- Gear that keeps three lift screws turning in step, so that a platform rises level.
- Datum: its own axis; z = 0 at the plate it lies and turns on.
- Pinions: three, 18 teeth, module 0.8, 2.5 mm thick from z 0, axes at radius 75.2, at 180 and ±59 degrees. One drives, two are driven.
- Pivot: 12 mm, with a 20 mm head whose underside is at z 2.7.
- The platform comes down to z 2.6.
- The plate has a groove 0.7 mm deep round the axis, centred on radius 12, 6 mm wide at the top.
- Load: at most 3.5 N at the teeth.
- Runs dry, 10 to 35 °C.
- 3,000 a year.

The pinions settle the teeth: at a centre distance of 75.2 mm and module 0.8, the pair has 188 teeth, so this gear has 170. The thickness is 2 mm. At 2.5 mm, the same as the pinions, the gear would have only 0.1 mm under the lowered platform. That is too little: a moulded disc of this size can be several tenths out of flat, and it would rub on the platform. The 2 mm leave 0.6 mm, enough for 0.4 mm out of flat, which I set as the limit on the drawing, and 0.1 mm on the thickness. The teeth still lie within the pinions' 2.5 mm.

I mould it in PBT with 30% glass beads, not fibres. A disc 137.6 mm across must stay flat in so low a gap, and fibres would warp it, because the material shrinks less along them than across; with beads it shrinks evenly. Even at 2 mm thick, the load of 3.5 N asks little of the teeth. These are thinned for backlash, so that three meshes do not bind when the moulding scatters.

Six holes of 30 mm take out material that carries nothing. They leave 10 mm between them and about 12 mm to the tooth roots. The bore is 12.2 mm on the 12 mm pivot.

The gate is on the underside at radius 12, between bore and holes, where its mark runs in the plate's groove.

The part in FreeCAD (millimetres):

```python
"""Sun gear. Turns the three lead screws in step."""

from math import acos, cos, degrees, pi, radians, sin, tan
import FreeCAD as App
import Part
from FreeCAD import Vector

MODULE = 0.8
BACKLASH = 0.25
FACE = 2  # thinner than the pinions: clears the platform when up to 0.4 out of flat
SUN_Z = 170
PITCH = pi * MODULE
PIVOT_D = 12


def polar(r, angle):
    return Vector(r * cos(radians(angle)), r * sin(radians(angle)), 0)


def gear(z):
    """The outline of an involute gear with a tooth on x."""
    r = MODULE * z / 2
    involute = lambda radius: (lambda a: tan(a) - a)(acos(min(1, r * cos(radians(20)) / radius)))
    half = lambda radius: degrees((PITCH - BACKLASH) / 4 / r + involute(r) - involute(radius))
    radii = [r - 1.25 * MODULE, r + MODULE]  # so many teeth have straight flanks
    return [polar(q, 360 * i / z + s * half(q)) for i in range(z) for s in (-1, 1) for q in radii[::-s]]


outline = gear(SUN_Z)
body = Part.Face(Part.makePolygon(outline + outline[:1])).extrude(Vector(0, 0, FACE))
holes = [Part.makeCylinder((PIVOT_D + 0.2) / 2, FACE)]
holes += [Part.makeCylinder(30 / 2, FACE, polar(40, 60 * i)) for i in range(6)]
result = body.cut(holes)
Part.show(result)
```
